Two rotors on each side of a camera drone need ducts that keep blades from people. Design the guard for one side; 10,000 a year.

Datum: craft centre on the lower plate's top, x outboard, nose toward -y.
- Rotor axes (59, ±47.5); blade tips sweep 44.2 mm radius, 18 mm up.
- Upper plate 27 mm up. Plate edges run 46.5 mm (lower) and 48.3 mm (upper) from the rotor axes. Between the rotors they lie at x = 31.5 and 31, at nose and tail at y = ±85.8 and ±86.2. The plates are 3.5 and 2 mm thick.
- Posts of 3.5 mm diameter join the plates at (14, ±83) and (28.5, 0).
- Soft eyes, 17 mm high and centred 14.5 mm up, grip both end posts.
- Three 1.7 mm wires, side by side, leave each motor inward at 45°, lying on the plate.
- A hex key must reach camera screws at y = -75.5 and -70.3, 14.5 mm up; the second swings ±1.4 mm in height.

The bay between the plates needs side walls with air vents. A 30 N bump from outside must not push the duct into the blades.

Polycarbonate takes knocks without splintering, and at this volume I mould it. Making both ends alike lets the piece, turned half round, serve the other side, so one mould does for both.

The bore is 46.5 mm from each axis, 2.3 mm off the blades. Outboard, a band 12 mm high and 2 mm thick carries a 2.5 mm rim at top and bottom that stands 2 mm further out. This channel resists bending inward; I estimate 2 mm under 30 N, to be tested. Inboard, 1.6 mm walls, thinned by their draft to 1.2 mm at the lower plate, rise to the upper plate and close the bay, with ten hexagonal vents to each duct.

Three sleeves with 3.7 mm bores slip over the posts, and rebates locate the piece on both plates. Gaps of 16.9 mm pinch the soft eyes. A notch passes the wires, and a hole and a slot pass the key. The main walls lean 0.6° from a parting at mid band; slides form the channel and the vents.

CAD program (FreeCAD, mm):

```python
"""Guard. z = 0 is the ground, 6.5 mm below the lower plate's top, from which the brief measures heights."""

import math
import FreeCAD as App
import Part
from FreeCAD import Vector

MOTOR_X, MOTOR_Y = 59, 47.5
FOOT_H, BOTTOM_T, STANDOFF_L, TOP_T = 3, 3.5, 27, 2
FLOOR_Z = FOOT_H + BOTTOM_T
CEILING_Z = FLOOR_Z + STANDOFF_L
DECK_Z = CEILING_Z + TOP_T
END_POST_X, END_POST_Y, SIDE_POST_X = 14, 83, 28.5
DRAFT = 0.6
ROUTED_R = 1.1  # least corner radius in the plates
PLATE_END = 85.8
PLATE_SIDE = 31.5
PLATE_PLAY = 0.25
INNER_STRUT_ANGLE, OUTER_STRUT_W, OUTER_STRUT_ANGLE = 45, 7, 37
NOSE_EDGE = [(0, -82.5), (4.5, -82.5), (8.5, -PLATE_END), (16, -PLATE_END)]
TOP_EDGE_R, TOP_END, TOP_SIDE, TOP_SHOULDER_Y = 48.3, 86.2, 31, 77
LENS_NOTCH = [(0, -79), (6.5, -79), (11, -TOP_END)]
PLUG_NOTCH = [(0, 79), (5.4, 79), (7.6, 81.2), (7.6, TOP_END)]
DUCT_R, GUARD_WALL, DUCT_CORNER_R = 46.5, 1.6, 7
BAND_WALL, RIM_R, RIB_T = 2, 50.5, 2.5
BAND_Z0, BAND_Z1, GUARD_Z0, GUARD_Z1 = 19.5, 31.5, 3.8, 35
GUARD_PARTING = (BAND_Z0 + BAND_Z1) / 2
CROWN_X0, CROWN_X1 = 35, 54
CHEEK_ARCH, MIDDLE_ARCH, ARCH_CHANGE_Y = (26.5, 58), (42, 66), 30
CHEEK_ANGLE, CHEEK_END_X, POCKET_TIP_X, POCKET_ROOF_Z, POCKET_MOUTH_ANGLE = 16, 17.3, 30.8, 32.2, 35
BRIDGE_X, TIE_X, WEDGE_TIP_X, GATE_BOSS_X, GATE_BOSS_D = 90.5, 31.2, 48.5, 33.3, 3.2
TIE_R = GUARD_WALL / 2  # inside corners where the tie meets the round walls
SLEEVE_D, SLEEVE_BORE = 6.4, 3.7
KEY_HOLE_D, KEY_SLOT_H = 2.2, 5  # let a hex key through to the camera's screws
VENT_D, VENT_STEP, VENT_ROWS, VENT_COUNT = 6, 11, [(27.5, -20), (19.5, -14.5)], 5
WIRE_NOTCH_W, WIRE_NOTCH_H = 6.4, 2.8
CAMERA_Y = -75.5
CAMERA_Z = 21
LOCK_R = 5.2
EYE_H = 17  # the soft eyes lie flush in the guards' cheeks and leave a seam there
EYE_SQUEEZE = 0.1
MOTORS = [(MOTOR_X, -MOTOR_Y), (MOTOR_X, MOTOR_Y)]
SLOPE = math.tan(math.radians(DRAFT))
ORIGIN = Vector(0, 0, 0)


def polar(radius, angle, centre=(0, 0)):
    return (centre[0] + radius * math.cos(math.radians(angle)), centre[1] + radius * math.sin(math.radians(angle)))


FRONT_DUCT = (MOTOR_X, -MOTOR_Y)


def across(half):
    """The corners of a whole outline from those of its front half."""
    return half + [(x, -y) for x, y in reversed(half)]


def underside(solid):
    return min(solid.Faces, key=lambda face: face.CenterOfMass.z)


def round_corners(plan, points, radius):
    """The plan with the corners at these points rounded."""
    slab = plan.extrude(Vector(0, 0, 10))
    upright = [e for e in slab.Edges if abs(e.CenterOfMass.z - 5) < 0.01]
    edges = [e for e in upright if any(math.dist((e.CenterOfMass.x, e.CenterOfMass.y), p) < 0.01 for p in points)]
    return underside(slab.makeFillet(radius, edges))


def outline(points, radius=0, bows=None):
    """A polygon with rounded corners; bows gives, by its first corner, a point on each side that is an arc."""
    edges = []
    for a, b in zip(points, points[1:] + points[:1]):
        if bows and a in bows:
            edges.append(Part.Arc(Vector(*a), Vector(*bows[a]), Vector(*b)).toShape())
        else:
            edges.append(Part.LineSegment(Vector(*a), Vector(*b)).toShape())
    plan = Part.Face(Part.Wire(edges))
    return round_corners(plan, points, radius) if radius else plan


def disc(radius, centre):
    return Part.Face(Part.Wire(Part.makeCircle(radius, Vector(*centre))))


def moved_out(plan, distance, z):
    """The edge of a plan at height z, each side moved out by a distance and the corners kept sharp."""
    wire = plan.OuterWire
    corners = [v.Point for v in wire.OrderedVertexes]
    middles, tangents = [], []
    for edge, start, end in zip(wire.OrderedEdges, corners, corners[1:] + corners[:1]):
        first, last = edge.FirstParameter, edge.LastParameter
        if edge.valueAt(first).distanceToPoint(start) > edge.valueAt(last).distanceToPoint(start):
            first, last = last, first
        middle = (first + last) / 2
        way = math.copysign(1, edge.tangentAt(middle).dot(end - start))
        middles.append(edge.valueAt(middle))
        tangents.append([edge.tangentAt(t) * way for t in (first, middle, last)])

    loop = [p for pair in zip(corners, middles) for p in pair]
    turn = math.copysign(1, sum(a.x * b.y - a.y * b.x for a, b in zip(loop, loop[1:] + loop[:1])))
    normals = [[Vector(t.y, -t.x, 0) * turn for t in side] for side in tangents]

    lift = Vector(0, 0, z)
    ends = []
    for i, corner in enumerate(corners):
        before, after = normals[i - 1][2], normals[i][0]
        ends.append(corner + (before + after) * (distance / (1 + before.dot(after))) + lift)
    edges = []
    for i, (a, b) in enumerate(zip(ends, ends[1:] + ends[:1])):
        if tangents[i][0].dot(tangents[i][2]) > 0.999999:
            edges.append(Part.LineSegment(a, b).toShape())
        else:
            edges.append(Part.Arc(a, middles[i] + normals[i][1] * distance + lift, b).toShape())
    return Part.Wire(edges)


def tapered(plan, z0, z1, angle=DRAFT):
    """A plan drawn from z0 to z1, its sides leaning in by the angle of draft."""
    inset = abs(z1 - z0) * math.tan(math.radians(angle))
    return Part.makeLoft([moved_out(plan, 0, z0), moved_out(plan, -inset, z1)], True, True)


def drafted(plan, parting, z0, z1, angle=DRAFT):
    """A moulded wall that is widest at the parting; with a negative angle, a hole that is narrowest there."""
    slope = math.tan(math.radians(angle))
    sections = [moved_out(plan, -abs(z - parting) * slope, z) for z in (z0, parting, z1)]
    return Part.makeLoft(sections, True, True)


def drafted_disc(diameter, centre, parting, z0, z1, angle=DRAFT):
    slope = math.tan(math.radians(angle))
    r = diameter / 2
    lower = Part.makeCone(r - (parting - z0) * slope, r, parting - z0, Vector(centre[0], centre[1], z0))
    upper = Part.makeCone(r, r - (z1 - parting) * slope, z1 - parting, Vector(centre[0], centre[1], parting))
    return lower.fuse(upper)


def routed(plan):
    """A plate's +x half with its corners rounded."""
    return round_corners(plan, [(v.X, v.Y) for v in plan.Vertexes if v.X > 0.01], ROUTED_R)


def bottom_plan():
    """The bottom plate's +x half: a waisted spine and the outer struts. The rest of it lies in the open ducts."""
    strut_l = math.hypot(MOTOR_X - END_POST_X, MOTOR_Y - END_POST_Y) - 2
    up = Vector(0, 0, 1)
    spine = outline(across([*NOSE_EDGE, (19, -80), (PLATE_SIDE, -70)]))
    plate = spine.cut([disc(DUCT_R, centre) for centre in MOTORS]).Faces[0].extrude(up)
    half_w = OUTER_STRUT_W / 2
    for end in (-1, 1):
        strut = outline([(0, -half_w), (strut_l, -half_w), (strut_l, half_w), (0, half_w)]).extrude(up)
        strut = strut.rotated(ORIGIN, Vector(0, 0, 1), 180 - end * OUTER_STRUT_ANGLE)
        plate = plate.fuse(strut.translated(Vector(MOTOR_X, end * MOTOR_Y, 0)))
    return routed(underside(plate.removeSplitter()))


def top_plan():
    """The top plate's +x half."""
    shoulder_x = MOTOR_X - math.sqrt(TOP_EDGE_R**2 - (TOP_SHOULDER_Y - MOTOR_Y) ** 2)
    side = [(END_POST_X + 2, TOP_END), (shoulder_x + 0.5, TOP_SHOULDER_Y - 0.9), (TOP_SIDE, MOTOR_Y)]
    plate = outline(LENS_NOTCH + [(x, -y) for x, y in side] + side[::-1] + PLUG_NOTCH[::-1])
    return routed(plate.cut([disc(TOP_EDGE_R, centre) for centre in MOTORS]).Faces[0])


def cheek_y(x, distance):
    """On the cheek's plane that lies at a distance from the front rotor's axis."""
    angle = math.radians(CHEEK_ANGLE)
    return -MOTOR_Y - (distance - (MOTOR_X - x) * math.sin(angle)) / math.cos(angle)


def facets(distance):
    """The four corners of the front duct's faceted outer half, from the divider round to the nose."""
    return [polar(distance / math.cos(math.radians(22.5)), angle, FRONT_DUCT) for angle in (67.5, 22.5, -22.5, -67.5)]


def guard_plan(distance, cheek_end, inboard, bows=None):
    """Both ducts seen from above: bridge, facets and cheeks at a distance from the rotors, closed by the corners inboard."""
    corners = facets(distance)[1:]
    bridge_x = BRIDGE_X + distance - DUCT_R
    bridge_y = corners[0][1] + corners[0][0] - bridge_x
    knee = (MOTOR_X - distance * math.tan(math.radians(CHEEK_ANGLE / 2)), -MOTOR_Y - distance)
    half = [(bridge_x, bridge_y), *corners, knee, (cheek_end, cheek_y(cheek_end, distance)), *inboard]
    plan = outline(across(half), bows=bows)
    plan = round_corners(plan, across(corners), DUCT_CORNER_R + distance - DUCT_R)
    plan = round_corners(plan, across([knee]), distance)
    return round_corners(plan, across([(bridge_x, bridge_y)]), 2)


def wall_plan():
    outer_r = DUCT_R + GUARD_WALL
    mouth = polar(outer_r, 180 + POCKET_MOUTH_ANGLE, FRONT_DUCT)
    tie = (TIE_X, -MOTOR_Y + math.sqrt(outer_r**2 - (MOTOR_X - TIE_X) ** 2))
    bows = {mouth: (MOTOR_X - outer_r, -MOTOR_Y), (tie[0], -tie[1]): (MOTOR_X - outer_r, MOTOR_Y)}
    plan = guard_plan(DUCT_R + BAND_WALL, END_POST_X, [mouth, tie], bows)
    return round_corners(plan, across([tie]), TIE_R)


def duct_plan():
    """The front duct's bore: round beside the bay, faceted outboard."""
    corners = facets(DUCT_R)
    ends = [polar(DUCT_R, angle, FRONT_DUCT) for angle in (90, 180, 270)]
    plan = outline([ends[0], *corners, ends[2]], bows={ends[2]: ends[1]})
    return round_corners(plan, corners, DUCT_CORNER_R)


def between_ducts(x0, x1):
    """What lies between the two round walls from x0 to x1."""
    wall_y = lambda x: MOTOR_Y - math.sqrt((DUCT_R + GUARD_WALL) ** 2 - (MOTOR_X - x) ** 2)
    y0, y1 = wall_y(x0), wall_y(x1)
    middle = ((x0 + x1) / 2, wall_y((x0 + x1) / 2))
    bows = {(x0, -y0): (middle[0], -middle[1]), (x1, y1): middle}
    plan = outline([(x0, -y0), (x1, -y1), (x1, y1), (x0, y0)], bows=bows)
    return round_corners(plan, [(x0, -y0), (x0, y0)], TIE_R)


def cheek_pocket():
    """The hollow behind the front cheek, open below and toward the bay."""
    spread = GUARD_PARTING * SLOPE
    back = DUCT_R + spread
    plan = outline([(END_POST_X - 1, cheek_y(END_POST_X - 1, back)), (POCKET_TIP_X, cheek_y(POCKET_TIP_X, back)), (POCKET_TIP_X, -72), (END_POST_X + 4, -72), (END_POST_X - 1, -80)])
    wall_r = DUCT_R + GUARD_WALL + 0.05 - spread
    duct = Part.makeCone(wall_r, wall_r + POCKET_ROOF_Z * SLOPE, POCKET_ROOF_Z, Vector(*FRONT_DUCT))
    return tapered(plan, 0, POCKET_ROOF_Z).cut(duct)


def from_front(plan, y0, y1):
    """A plan drawn as x and z, made solid from y0 to y1."""
    return plan.extrude(Vector(0, 0, y1 - y0)).rotated(ORIGIN, Vector(1, 0, 0), 90).translated(Vector(0, y1, 0))


def under_arch(arch, y0, y1, lift=0):
    """All that lies under the guard's lower edge, raised by lift."""
    (x0, x1), drop = arch, BAND_Z0 - GUARD_Z0
    radius = ((x1 - x0) ** 2 + drop**2) / (2 * drop)
    centre_z = BAND_Z0 - radius
    radius += lift
    top, foot = BAND_Z0 + lift, GUARD_Z0 + lift
    reach = math.sqrt(radius**2 - (foot - centre_z) ** 2)
    middle = (x1 - reach / 2, centre_z + math.sqrt(radius**2 - (reach / 2) ** 2))
    points = [(0, -5), (120, -5), (120, top), (x1, top), (x1 - reach, foot), (0, foot)]
    return from_front(outline(points, bows={(x1, top): middle}), y0, y1)


def over_crown(sink=0):
    """All that lies over the guard's upper edge, lowered by sink."""
    points = [(0, GUARD_Z1 - sink), (CROWN_X0, GUARD_Z1 - sink), (CROWN_X1, BAND_Z1 - sink), (120, BAND_Z1 - sink), (120, 45), (0, 45)]
    return from_front(outline(points), -110, 110)


def side_cores(plan, depth, angle, x, y, z):
    """A plan drawn as y and z, tapering toward +x, placed in the front duct and in the rear one."""
    core = tapered(plan, 0, depth, angle).rotated(ORIGIN, Vector(1, 1, 1), 120)
    return [core.translated(Vector(x, y, z)), core.translated(Vector(x, -y, z))]


def guard_side_cores():
    """Each duct's hexagonal vents, two key holes and the gap for an eye on the standoff, all open toward -x."""
    cores = []
    hexagon = outline([polar(VENT_D / 2 + 0.1, 60 * k) for k in range(6)])
    for z, first in VENT_ROWS:
        for k in range(VENT_COUNT):
            x, y = polar(DUCT_R - 2, 180 - first - k * VENT_STEP, FRONT_DUCT)
            cores += side_cores(hexagon, 7.5, 1, x - 7, y, z)
    for y, height in ((CAMERA_Y, KEY_HOLE_D + 0.4), (CAMERA_Y + LOCK_R, KEY_SLOT_H)):
        wall_x = MOTOR_X - math.sqrt(DUCT_R**2 - (y + MOTOR_Y) ** 2)
        r, s = KEY_HOLE_D / 2, (height - KEY_HOLE_D) / 2
        slot = outline([(r, -s), (r, s), (-r, s), (-r, -s)], bows={(r, s): (0, s + r), (-r, -s): (0, -s - r)})
        cores += side_cores(slot, 5.5, DRAFT, wall_x - 4, y, CAMERA_Z)
    half_h = (EYE_H - EYE_SQUEEZE + 2 * 6 * SLOPE) / 2
    gap = outline([(-5, -half_h), (5, -half_h), (5, half_h), (-5, half_h)])
    return cores + side_cores(gap, CHEEK_END_X - END_POST_X + 6, DRAFT, END_POST_X - 6, -END_POST_Y - 1, CAMERA_Z)


def make_guard():
    """Two ducts in one moulding; the same piece serves left and right."""
    wall = lambda plan: drafted(plan, GUARD_PARTING, GUARD_Z0 - 1, GUARD_Z1 + 1)
    hole = lambda plan: drafted(plan, GUARD_PARTING, GUARD_Z0 - 2, GUARD_Z1 + 2, -DRAFT)
    both_ends = lambda shape: [shape, shape.mirror(ORIGIN, Vector(0, 1, 0))]
    sleeves = [(END_POST_X, -END_POST_Y), (END_POST_X, END_POST_Y), (SIDE_POST_X, 0)]
    fork_x = MOTOR_X - MOTOR_Y + (DUCT_R + BAND_WALL) * math.sqrt(2)

    rib_plan = guard_plan(RIM_R, CHEEK_END_X + 0.5, [(CHEEK_END_X + 0.5, cheek_y(CHEEK_END_X, DUCT_R + 1)), FRONT_DUCT])
    ribs = rib_plan.extrude(Vector(0, 0, GUARD_Z1 + 1))
    part = wall(wall_plan())
    part = part.fuse([ribs.common(under_arch(CHEEK_ARCH, -110, 110, RIB_T)), ribs.common(over_crown(RIB_T))])

    for duct in both_ends(hole(duct_plan())):
        part = part.cut(duct)
    part = part.cut(hole(outline([(fork_x, 0), (BRIDGE_X, fork_x - BRIDGE_X), (BRIDGE_X, BRIDGE_X - fork_x)], 0.8)))
    gate_boss = drafted_disc(GATE_BOSS_D, (GATE_BOSS_X, 0), GUARD_PARTING, GUARD_Z0 - 2, GUARD_Z1 + 2)
    part = part.cut(hole(between_ducts(TIE_X + GUARD_WALL, WEDGE_TIP_X)).cut(gate_boss))
    for pocket in both_ends(cheek_pocket()):
        part = part.cut(pocket)

    fairing = [(END_POST_X, -END_POST_Y - 1), (END_POST_X, -END_POST_Y - SLEEVE_D / 2), (CHEEK_END_X + 4, -END_POST_Y - SLEEVE_D / 2), (CHEEK_END_X + 1, -END_POST_Y - 1.8)]
    for shape in both_ends(drafted(outline(fairing), GUARD_PARTING, FLOOR_Z, CEILING_Z)):
        part = part.fuse(shape)
    for centre in sleeves:
        part = part.fuse(drafted_disc(SLEEVE_D, centre, GUARD_PARTING, FLOOR_Z, CEILING_Z))
        part = part.cut(drafted_disc(SLEEVE_BORE, centre, GUARD_PARTING, 0, DECK_Z, -0.5))

    # crown and arches
    part = part.cut(over_crown())
    part = part.cut(under_arch(MIDDLE_ARCH, -ARCH_CHANGE_Y, ARCH_CHANGE_Y))
    part = part.cut(under_arch(CHEEK_ARCH, ARCH_CHANGE_Y, ARCH_CHANGE_Y + 80))
    part = part.cut(under_arch(CHEEK_ARCH, -ARCH_CHANGE_Y - 80, -ARCH_CHANGE_Y))

    # rebates that locate it on the two plates
    for plan, z in ((bottom_plan(), 0), (top_plan(), CEILING_Z)):
        rebate = Part.Face(moved_out(plan, PLATE_PLAY, z))
        part = part.cut(rebate.extrude(Vector(0, 0, FLOOR_Z)))
    for end in (1, -1):
        notch = Part.makeBox(8, WIRE_NOTCH_W, 2 * WIRE_NOTCH_H, Vector(DUCT_R - 4, -WIRE_NOTCH_W / 2, -WIRE_NOTCH_H))
        notch = notch.rotated(ORIGIN, Vector(0, 0, 1), 180 + end * INNER_STRUT_ANGLE)
        part = part.cut(notch.translated(Vector(MOTOR_X, end * MOTOR_Y, FLOOR_Z)))
    for core in guard_side_cores():
        part = part.cut(core)
    return part.removeSplitter()


result = make_guard()
Part.show(result)
```
